A sprung contact for pins 1, 3, 5 and 7 of an RJ45 socket. Sizes in mm from the centre of the plug face; up is the plug's latch side.

- Press upward on the plug's contact with at least 1 N, about 7.4 behind the face, where that contact sits 2.6 to 2.85 below centre. The plug goes 8.5 deep.
- Solder into a 0.7 hole 2.0 above centre, in a board from 14.9 to 16.5. A plastic plate from 13.4 to 14.9 grips the root.
- Wait with the tip under a plastic lip that slopes at 35°; its edge is 3.9 behind the face and 4.1 below centre. The tip's slot is 0.6 wide.
- Identical contacts stand 2.04 apart, with others midway between them in the plug area.
- Keep 0.6 from an earthed strip 11.2 to 11.4 behind the face, 0.8 to 2.8 above centre.
- 1 A, 750 matings. Four per jack make 4,000,000 a year.

Phosphor bronze strip, 0.3 thick, springs well, solders and carries 1 A. A progressive die cuts and bends it, and gold over nickel goes only where the plug wipes.

From the board the contact runs forward, turns down 12.55 behind the face, and then slopes forward to the plug. That turn keeps it about 0.8 from the earthed strip.

The arm waits at 14°, with its upper face about 2.25 below centre, so every plug bends it. Ahead of it a 35° lead-in matches the lip. The die overbends the strip, so the tip already presses on the lip before a plug arrives.

Bending is greatest at the root, which is therefore 1.5 wide and leaves 0.54 to the next one. The arm tapers to 0.45, which clears the 0.6 slot. Bends have an inside radius of 0.7. I estimate 1.0 to 1.8 N on the plug, still to be tested.

The part in CadQuery (millimetres):

```python
"""Odd contact. x is the height above the centre of the plug face, y the depth behind that face, and z runs across the strip from its middle.
Names that end in _Y give heights, and names that end in _Z give depths."""

from math import radians, tan
import cadquery as cq

BOX_H = 19
BOARD_T = 1.6
BOARD_Z = 14.9
BOARD_TOP = BOARD_Z + BOARD_T
TAIL_OUT = 0.6
CONTACT_T, CONTACT_W, CONTACT_R = 0.3, 0.45, 0.7
TOUCH_Y, TOUCH_Z, ARM_ANGLE, LEAD_Z, LEAD_ANGLE, TIP_Z = -2.4, 7.4, 14, 6.2, 35, 3.3
TAPER_Z, RUN_Z = 9.4, 12.55
ODD_Y, ODD_W, ODD_WIDE_Z, ODD_KNEE_Z, ODD_TURN_Y = 2, 1.5, 12.1, 8.4, 0.35


def mirrored(half):
    """A whole outline from its right half."""
    return [*half, *[(-x, *rest) for x, *rest in reversed(half)]]


def bent_strip(path, thickness, width, radius):
    """A strip whose middle follows the corners of path, with bends of that inside radius."""
    middle = cq.Wire.makePolygon([cq.Vector(*p) for p in path]).fillet(radius + thickness / 2)
    start, following = cq.Vector(*path[0]), cq.Vector(*path[1])
    plane = cq.Plane(origin=start, xDir=(0, 0, 1), normal=following - start)
    return cq.Workplane(plane).rect(width, thickness).sweep(middle)


def on_arm(z):
    """A point of the contacts' middle line, as height and depth, from its depth z: the arm that the plug wipes, and the steeper lead-in ahead of it."""
    return TOUCH_Y + (max(z, LEAD_Z) - TOUCH_Z) * tan(radians(ARM_ANGLE)) - max(LEAD_Z - z, 0) * tan(radians(LEAD_ANGLE)), z


ODD_PATH = [(ODD_Y, BOARD_TOP + TAIL_OUT), (ODD_Y, RUN_Z), (ODD_TURN_Y, RUN_Z), *map(on_arm, (ODD_KNEE_Z, LEAD_Z, TIP_Z))]


def contact_edge(wide, wide_z):
    """Half widths, each with its depth: a narrow tail, a root that is as wide as its bending moment asks, and an arm that fits the plug's slots."""
    narrow = CONTACT_W / 2
    return [(narrow, BOARD_TOP + TAIL_OUT), (narrow, BOARD_Z), (wide / 2, BOARD_Z - 0.4), (wide / 2, wide_z), (narrow, TAPER_Z), (narrow, TIP_Z - 1)]


outline = (
    cq.Workplane("ZY")
    .polyline(mirrored(contact_edge(ODD_W, ODD_WIDE_Z)))
    .close()
    .extrude(BOX_H, both=True)
)

result = bent_strip(ODD_PATH, CONTACT_T, ODD_W, CONTACT_R).intersect(outline)
```
